Each spray pipe of an air-blast sprayer is held at two places on a flat aluminium plate, 3 mm thick. The pipe is stainless, 20 mm in diameter, and its axis runs 45 mm in front of the plate. Design the holder. Welding to the pipe is fine. To the plate it must be removable with an M6 bolt, whose flange is 14.2 mm wide and whose head must be reached with a socket from the front.

The fan's air comes from the inner side of the pipe's curve, so stay on the outer side, within 40 mm of the pipe's surface. Pipe, nozzles and valve weigh 2 kg together and shake with up to 5 g, which puts 50 N on each holder in any direction. Everything is wetted with spray chemicals. Two pipes a machine, 600 holders a year.

Chemicals and the weld to a stainless pipe both point to 304. The holder is a simple angle, laser-cut from 3 mm sheet, 24 mm wide and folded once.

The upright leg is 55 mm tall. It touches the pipe's outer side at the height of the axis, 45 mm up, and runs on 10 mm to the level of the pipe's front. That gives a weld on either side of the line of contact. The foot points away from the pipe and is 30 mm long. Its 6.6 mm hole lies 19 mm from the pipe's surface, where a socket passes the upright and the bolt's flange sits clear of the bend.

The worst pull is aslant, 49 mm from the edge of the bolt's flange. 50 N there makes 2,450 N mm, and over the 16 mm³ of a foot in 2 mm sheet that is 153 MPa. The steel yields at about 210 MPa, so a single pull does not bend it for good. But the pipe shakes, and fatigue sets the limit: laser-cut and folded 304 should be kept to about 120 MPa when it is bent to and fro, roughly half of what a polished test bar endures.

A 2 mm holder would be 33 MPa over that, and might crack beside the bolt or at the bend. So the sheet is 3 mm: the foot then has 36 mm³, and the stress falls to 68 MPa.

CAD program (build123d, mm):

```python
"""Pipe lug."""

from build123d import *

SHEET = 3  # 2 would crack in time, as the pipe shakes
CLEAR = {4: 4.5, 6: 6.6, 8: 9, 10: 11, 16: 16.25}  # bolt holes
PIPE_OFF = 45
LUG_W = 24
LUG_FOOT = 30
LUG_HOLE = 19
Z = Vector(0, 0, 1)
ON_BASE = (Align.CENTER, Align.CENTER, Align.MIN)


def point(axis, along, spot):
    """A point on a line along the axis; spot gives its two other coordinates."""
    others = iter(spot)
    return Vector(*(along if share else next(others) for share in axis))


def seat(at, way):
    return Location(Plane(origin=at, z_dir=way))


def barrel(axis, d, span, *spots, mode=Mode.ADD):
    """Cylinders along an axis."""
    with Locations(*[seat(point(axis, min(span), spot), axis) for spot in spots or [(0, 0)]]):
        Cylinder(d / 2, max(span) - min(span), align=ON_BASE, mode=mode)


def holes(axis, d, span, *spots):
    barrel(axis, d, span, *spots, mode=Mode.SUBTRACT)


def outline(corners, radius=0, plane=Plane.XY):
    """Sketch of a polygon; a third number gives a corner its own radius."""
    points = [tuple(c)[:2] for c in corners]
    clockwise = sum(a[0] * b[1] - a[1] * b[0] for a, b in zip(points, points[1:] + points[:1])) < 0
    with BuildSketch(plane) as sketch:
        Polygon(*(points[::-1] if clockwise else points), align=None)
        for u, v, *own in corners:
            if r := own[0] if own else radius:
                fillet(sketch.vertices().sort_by_distance((u, v, 0))[0], r)
    return sketch.sketch


def folded(corners, t, plane=Plane.XY, inside=None):
    """Section of a folded sheet: one face runs through the corners, and the metal lies to its left."""
    inside = inside or t
    face = [Vector(*c) for c in corners]
    lefts = [Z.cross((b - a).normalized()) for a, b in zip(face, face[1:])]
    near, far = [], []
    for p, before, after in zip(face, lefts[:1] + lefts, lefts + lefts[-1:]):
        turn = before.cross(after).Z
        radii = (0, 0) if abs(turn) < 1e-9 else (inside + t, inside) if turn > 0 else (inside, inside + t)
        q = p + (before + after) * (t / (1 + before.dot(after)))
        near.append((p.X, p.Y, radii[0]))
        far.append((q.X, q.Y, radii[1]))
    return outline(near + far[::-1], plane=plane)


with BuildPart() as lug:
    extrude(folded([(0, PIPE_OFF + 10), (0, 0), (LUG_FOOT, 0)], SHEET, Plane.XZ), LUG_W / 2, both=True)
    holes(Z, CLEAR[6], (0, SHEET), (LUG_HOLE, 0))

result = lug.part
```
